- Lower suspension arm for the left steering ski of a small amphibious boat.
- Datum: inner pivot axis, which is y, pointing forward; x outboard, z up.
- Inner pivot: M3 screw between lugs whose faces are at y −8.25 and 25.25.
- Outer pivot: M4 screw, parallel, at x 73.4. It carries a hub carrier from y −5 to 11 that reaches 4.5 mm inboard of the pivot and stands 15 mm above and below it.
- Damper eye: 6 mm wide, M3 screw, at x 55, y 18, z 8.
- The arm swings 14°; the carrier turns up to 17.5° against it.
- Worst knock: a root pulls the ski aft with 80 N, 76 mm below the outer pivot. The arm alone resists the twist.
- Mud, water, grit.
- Ten a year.

The root twists the arm with 80 × 0.076 = 6.1 N m. A stiff, brittle arm would pass that blow on, so I let this one give. It is a solid plate of PA12, 7 mm thick and about 34 mm wide. The shear stress is 6,100 / (0.29 × 34 × 7²) = 13 MPa, with an estimated 34 MPa at the fork, and it should twist by roughly 9°, to be tested.

Nylon powder printing gives similar strength in all directions and makes the lugs in one piece. The pivots are drilled to 3.2 and 4.2 mm afterwards.

- The inner end is a 9 mm barrel, 33 mm long, with 0.25 mm play at each lug.
- The outer end thickens to 11 mm and forks round the carrier. The gap reaches 9 mm inboard of the pivot, and its corners have a 2.5 mm radius to spare the fork's root. The carrier's turn sets that depth: at 17.5° its square corners reach (4.5 + 5.5 sin 17.5°) / cos 17.5° = 6.45 mm inboard at the arm's upper face, and the radii begin at 6.5 mm. In a gap 7.5 mm deep the radii would begin at 5 mm, and the corners would run about 0.2 mm into them. The shallower gap would hold the stress at the fork to about 28 MPa; at 9 mm it is about 28 × 9 / 7.5 = 34 MPa, still under the 45 MPa or so that printed PA12 bears.
- Two lugs hold the damper's eye from both sides.

CAD program (build123d, mm):

```python
"""Left wishbone: the right one mirrored, so that outboard is -x in the result."""

from math import hypot
from build123d import *

ADD, CUT, KEEP = Mode.ADD, Mode.SUBTRACT, Mode.INTERSECT
X = Vector(1, 0, 0)
Y = Vector(0, 1, 0)
SIDES = {"right": 1, "left": -1}
HANDS = tuple(SIDES.values())
M3_PIVOT, M4_PIVOT = 3.2, 4.2
RUN = 0.25
INNER_U = 18
OUTER_U = 88
HUB_W = -22
ARM_LENGTH = hypot(OUTER_U - INNER_U, HUB_W)
ARM_V = (-8, 25)
ARM_T = 7
EYE_R = 4.5
ARM_FORK, FORK_R, FORK_RAMP, FORK_DEPTH, FORK_CORNER = (-10, 17), 5.5, (26, 14), 9, 2.5  # deep enough to keep the turned carrier's corners out of the radii
CARRIER_V = (-5, 11)
DAMPER_V = 18
DAMPER_ON_ARM = (55, 8)
DAMPER_EYE = 6
END_VIEW = Plane((0, 0, 0), X, -Y)


def outline(points, radius=0, grow=0):
    with BuildSketch() as sketch:
        Polygon(*points, align=None)
        if grow:
            offset(amount=grow, kind=Kind.INTERSECTION)
        if radius:
            fillet(sketch.vertices(), radius)
    return sketch.sketch


def raise_sketch(sketch, plane, start, end, mode=ADD):
    """Extrudes a sketch between two heights above a plane."""
    extrude(plane.offset(start) * sketch, end - start, dir=plane.z_dir, mode=mode)


def prism(points, plane, start, end, mode=ADD, radius=0, grow=0):
    raise_sketch(outline(points, radius, grow), plane, start, end, mode)


def rounds(places, way, d, length, mode=ADD):
    """Bosses or holes that start at the places and run along way."""
    with Locations(*(Plane(p, z_dir=way) for p in places)):
        Cylinder(d / 2, length, align=(Align.CENTER, Align.CENTER, Align.MIN), mode=mode)


def span(half, middle=0):
    return middle - half, middle + half


def make_right_wishbone():
    """From the inner pivot along +x, with a deep fork for the carrier and two lugs for the damper. Its solid plate is the torsion spring that takes a knock on the ski."""
    (aft, fore), (seat, high), gap, (fork_aft, fork_fore) = ARM_V, DAMPER_ON_ARM, DAMPER_EYE / 2 + RUN, ARM_FORK
    side = [(0, ARM_T / 2), (ARM_LENGTH - FORK_RAMP[0], ARM_T / 2), (ARM_LENGTH - FORK_RAMP[1], FORK_R), (ARM_LENGTH, FORK_R)]
    notch = [(x, v + s * RUN) for x, s, v in ((ARM_LENGTH - FORK_DEPTH, -1, CARRIER_V[0]), (2 * ARM_LENGTH, -1, CARRIER_V[0]), (2 * ARM_LENGTH, 1, CARRIER_V[1]), (ARM_LENGTH - FORK_DEPTH, 1, CARRIER_V[1]))]
    with BuildPart() as part:
        prism([(0, aft), (9, aft), (ARM_LENGTH - 14, fork_aft), (ARM_LENGTH, fork_aft), (ARM_LENGTH, fork_fore), (ARM_LENGTH - 4, fork_fore), (seat + 5, fore), (0, fore)], Plane.XY, *span(FORK_R))
        prism([*side, *((x, -z) for x, z in reversed(side))], END_VIEW, *span(ARM_LENGTH), KEEP)
        rounds([(0, aft, 0)], Y, 2 * EYE_R, fore - aft)
        rounds([(ARM_LENGTH, fork_aft, 0)], Y, 2 * FORK_R, fork_fore - fork_aft)
        prism(notch, Plane.XY, *span(FORK_R), CUT, radius=FORK_CORNER)
        rounds([(seat, DAMPER_V - gap, high)], Y, 2 * high - ARM_T, 2 * gap, CUT)
        for s in HANDS:
            ends = -DAMPER_V + s * gap, -DAMPER_V + s * (fore - DAMPER_V)
            prism([(seat - 7, 0), (seat + 5, 0), (seat + 4, high), (seat - 4, high)], END_VIEW, *ends)
            rounds([(seat, -ends[0], high)], -s * Y, 8, abs(ends[1] - ends[0]))
        rounds([(0, aft, 0), (seat, 0, high)], Y, M3_PIVOT, fore - aft, CUT)
        rounds([(ARM_LENGTH, fork_aft, 0)], Y, M4_PIVOT, fore - aft, CUT)
    return part.part


with BuildPart() as part:
    add(make_right_wishbone())
    mirror(about=Plane.YZ, mode=Mode.REPLACE)

result = part.part
```
